An inductive sensor, 6.5 mm in diameter, has to stand upright beside a gripper and see the jaw only when it has opened, which puts the sensor's axis 13 mm from the gripper's 42 mm wide end face. That face has two M4 threads, 18 mm apart and 12.5 mm above the gripper's base, and from 22 mm above the base the gripper overhangs. The sensor is pressed into the part either by a matching cap on longer screws or by cable ties, must slide for setting, and lives in coolant on a swinging head; 400 a year.

Nothing loads this piece but a light sensor and its clamp, so I mill it from acetal, which coolant doesn't attack and which won't mark the sensor's barrel. It is a block 12.8 mm thick and 36 mm wide. The groove has the sensor's own 3.25 mm radius, and the block ends 0.2 mm short of the sensor's axis, so a cap closes on the sensor and not on the saddle.

The height of 21 mm, starting 0.4 mm above the base, ends 0.6 mm below the overhang and guides the sensor over more than three diameters. The screw holes are counterbored 6.8 mm deep from the grooved side. The heads of short screws then lie below the surface, out of the way of sensor and ties, while long screws from a cap pass through the same holes.

CAD program (CadQuery, mm):

```python
"""Sensor saddle."""

import cadquery as cq

BOTH = (1, -1)

SENSOR_D = 6.5
CLAMP_W, CLAMP_L, CLAMP_HALF, CLAMP_GAP, CLAMP_Z = 36, 21, 13, 0.2, 0.4
CLAMP_SCREWS = [(s * 9, 12.5) for s in BOTH]
SCREW_D = 4.5
SCREW_SEAT = (8, 6.8)  # counterbore: diameter, depth

side = -1

result = (
    cq.Workplane("XY", origin=(0, 0, CLAMP_Z))
    .moveTo(side * (CLAMP_HALF + CLAMP_GAP) / 2, 0)
    .rect(CLAMP_HALF - CLAMP_GAP, CLAMP_W)
    .extrude(CLAMP_L)
    .moveTo(0, 0)
    .circle(SENSOR_D / 2)
    .cutBlind(CLAMP_L)
    .copyWorkplane(cq.Workplane("YZ", origin=(side * CLAMP_GAP, 0, 0)))
    .pushPoints(CLAMP_SCREWS)
    .cboreHole(SCREW_D, *SCREW_SEAT)
)
```
